A folding drone arm is hinged and locked on this fork, which serves the front corner of one side and, turned over, the rear one: 600 a year, in spray. With x outward along the arm's axis from the pivot and y toward the pivot, two plates 40 mm apart hold it, rolled 8° about x from the hinge, by M4 screws at x −70 and −46, y ±11, and 4 mm dowels at x −58, y ±11; a 6 mm pin with a 30 mm shoulder and a 1.6 mm washer stands at (0, 22), an M4 stop screw at (−10, 22), and a tongue 15 mm thick over its bushes swings 120° about the pin. The arm's flat end, 33.7 mm across, is pulled against the fork at x = 19 by an M36 × 2 nut that starts at x = 9; three leads and a 28 mm foam seal share the middle, and the arm lifts with 116 N at x = 452.

Everything the arm lifts passes through a threaded ring with leads inside it, so I choose 7075-T6. The fork is milled, with its round nose and thread turned. The weakest section is the relief behind the thread, 33 mm over a 27 mm bore and slotted on the pivot's side. There 116 N × 445 mm = 52 N·m gives about 27 MPa.

The inner end is a 31 × 40 mm block, 36 mm long, turned 8° against the barrel so that it lies flat between the plates. That twist makes the fork handed. Screw and dowel holes are in both faces, so one hand serves front and rear.

The slot for the tongue is 15.1 mm wide. The lugs measure 28 mm over; with the washer that is 29.6 on a 30 mm shoulder, so the nut can't pinch the hinge. The bore steps down to 20 mm at x = −36 and leaves a ledge for the foam seal. The lug faces have no holes but those for the pin and the stop screw. An M3 × 6 screw behind them, at x = −23, would clamp no part, so I leave out the screw and the tapped hole for it in each face, which saves 1200 tapped holes a year.

The model, in CadQuery:

```python
"""Right hinge fork."""

import math
import cadquery as cq

PITCH = {3: 0.5, 4: 0.7, 5: 0.8}
DECK_SCREW_IN = 8
DECK_GAP = 40
DECK_IN = DECK_GAP / 2
FRAME_DOWEL_L = 8
FRAME_DOWEL_OUT = 1.8
PIVOT_OFFSET = 22
HINGE_ROLL = 8
BLOCK_FROM, BLOCK_TO, BLOCK_W, BLOCK_BORE = -76, -40, 31, 20
BLOCK_SCREWS, BLOCK_DOWELS = [(x, y) for x in (-70, -46) for y in (-11, 11)], [(-58, y) for y in (-11, 11)]
BARREL_D, BARREL_BORE, BARREL_BORE_FROM, BUTT = 37, 27, -36, 19
LUG_R, LUG_H, LUG_BLEND, LUG_NOSE = 7, 28, 9, 6
BARREL_FLATS, BARREL_FLAT_FROM = 35, -6
LOCK_THREAD = 36
RELIEF_D = 33
RELIEF_W = 3.15
FORK_GAP, FORK_SLOT_FROM, FORK_SLOT_FLOOR = 15.1, -19, 8
PIN_D = 6
STOP_X = -10
STOP_D = 4
EDGE = 0.5  # lead-in chamfers
DOWEL_SEAT = 3.97


def tan(degrees):
    return math.tan(math.radians(degrees))


FRAME_DOWEL_DEPTH = FRAME_DOWEL_L - FRAME_DOWEL_OUT + 1


def tap_depths(d, engaged):
    """Depth of the full thread and of the drilled hole for a screw that enters so far."""
    thread = engaged + 2 * PITCH[d]
    return thread, thread + 3 * PITCH[d]


def drill_point(d, depth, angle=140):
    return [(d / 2, -depth), (0, -depth - d / 2 / tan(angle / 2))]


def drilled(d, depth):
    """A blind hole, down from z = 0."""
    return turned([(0, 0), (d / 2, 0), *drill_point(d, depth, 118)])


def tapped(d, engaged):
    """A blind tapped hole, down from z = 0."""
    (thread, depth), core = tap_depths(d, engaged), d - PITCH[d]
    return turned([(0, 0), (d / 2, 0), (d / 2, -thread), (core / 2, -thread), *drill_point(core, depth)])


def turned(profile, axis="Z"):
    """A round body from (radius, place along the axis)."""
    if axis == "Z":
        points, end = profile, (0, 1, 0)
    else:
        points, end = [(x, r) for r, x in profile], (1, 0, 0)
    return cq.Workplane("XZ").polyline(points).close().revolve(360, (0, 0, 0), end)


def barrel():
    """The barrel with its lug, seen along the arm."""
    r, side, end = BARREL_D / 2, LUG_H / 2, PIVOT_OFFSET + LUG_R
    # centre of the blend between barrel and lug, and where it meets the barrel
    blend_y, blend_z = math.sqrt((r + LUG_BLEND) ** 2 - (side + LUG_BLEND) ** 2), side + LUG_BLEND
    meet_y, meet_z = blend_y * r / (r + LUG_BLEND), blend_z * r / (r + LUG_BLEND)
    return (
        cq.Workplane("YZ", origin=(BLOCK_TO, 0, 0))
        .moveTo(end, -side)
        .lineTo(end, side)
        .lineTo(blend_y, side)
        .tangentArcPoint((meet_y, meet_z), relative=False)
        .threePointArc((-r, 0), (meet_y, -meet_z))
        .tangentArcPoint((blend_y, -side), relative=False)
        .close()
        .extrude(LUG_R - BLOCK_TO)
        .edges("|Z and >Y and >X")
        .fillet(LUG_NOSE)
    )


def block(hand):
    """The block with its deck holes, rolled to the hinge."""
    body = (
        cq.Workplane(origin=(BLOCK_FROM, 0, 0))
        .box(BLOCK_TO - BLOCK_FROM, BLOCK_W, DECK_GAP, centered=(False, True, True))
        .edges("|X")
        .fillet(1)
    )
    for hole, places in (
        (drilled(DOWEL_SEAT, FRAME_DOWEL_DEPTH).val(), BLOCK_DOWELS),
        (tapped(4, DECK_SCREW_IN).val(), BLOCK_SCREWS),
    ):
        deck = cq.Workplane(origin=(0, 0, DECK_IN)).pushPoints(places).eachpoint(lambda at: hole.moved(at), True)
        for turn in (0, 180):
            body = body.cut(deck.rotate((0, 0, 0), (1, 0, 0), turn))
    return body.rotate((0, 0, 0), (1, 0, 0), -hand * HINGE_ROLL)


FORK_NOSE = [(RELIEF_D / 2, LUG_R), (RELIEF_D / 2, LUG_R + RELIEF_W), (LOCK_THREAD / 2 - 1.2, LUG_R + RELIEF_W), (LOCK_THREAD / 2, LUG_R + RELIEF_W + 1.2),
             (LOCK_THREAD / 2, BUTT - 1.2), (LOCK_THREAD / 2 - 1.2, BUTT)]
FORK_INSIDE = [(BARREL_BORE / 2 + EDGE, BUTT), (BARREL_BORE / 2, BUTT - EDGE), (BARREL_BORE / 2, BARREL_BORE_FROM), (BLOCK_BORE / 2, BARREL_BORE_FROM),
               (BLOCK_BORE / 2, BLOCK_FROM + EDGE), (BLOCK_BORE / 2 + EDGE, BLOCK_FROM)]
hand = 1

slot = (
    cq.Workplane("XZ", origin=(BUTT, FORK_SLOT_FLOOR, 0))
    .slot2D(2 * (BUTT - FORK_SLOT_FROM), FORK_GAP)
    .extrude(-BARREL_D)
)
pin = cq.Workplane().center(0, PIVOT_OFFSET).circle(PIN_D / 2).extrude(LUG_H, both=True)
stop = cq.Workplane().center(STOP_X, PIVOT_OFFSET).circle(STOP_D / 2).extrude(LUG_H, both=True)
flat = cq.Workplane(origin=(BARREL_FLAT_FROM, 0, BARREL_FLATS / 2)).box(
    LUG_R - BARREL_FLAT_FROM, BARREL_D, BARREL_D, centered=(False, True, False)
)

result = (
    barrel()
    .union(block(hand))
    .union(turned([(0, LUG_R), *FORK_NOSE, (0, BUTT)], "X"))
    .cut(turned([(0, BUTT), *FORK_INSIDE, (0, BLOCK_FROM)], "X"))
    .cut(slot)
    .cut(pin)
    .cut(stop)
    .cut(flat)
    .cut(flat.rotate((0, 0, 0), (1, 0, 0), 180))
)
```
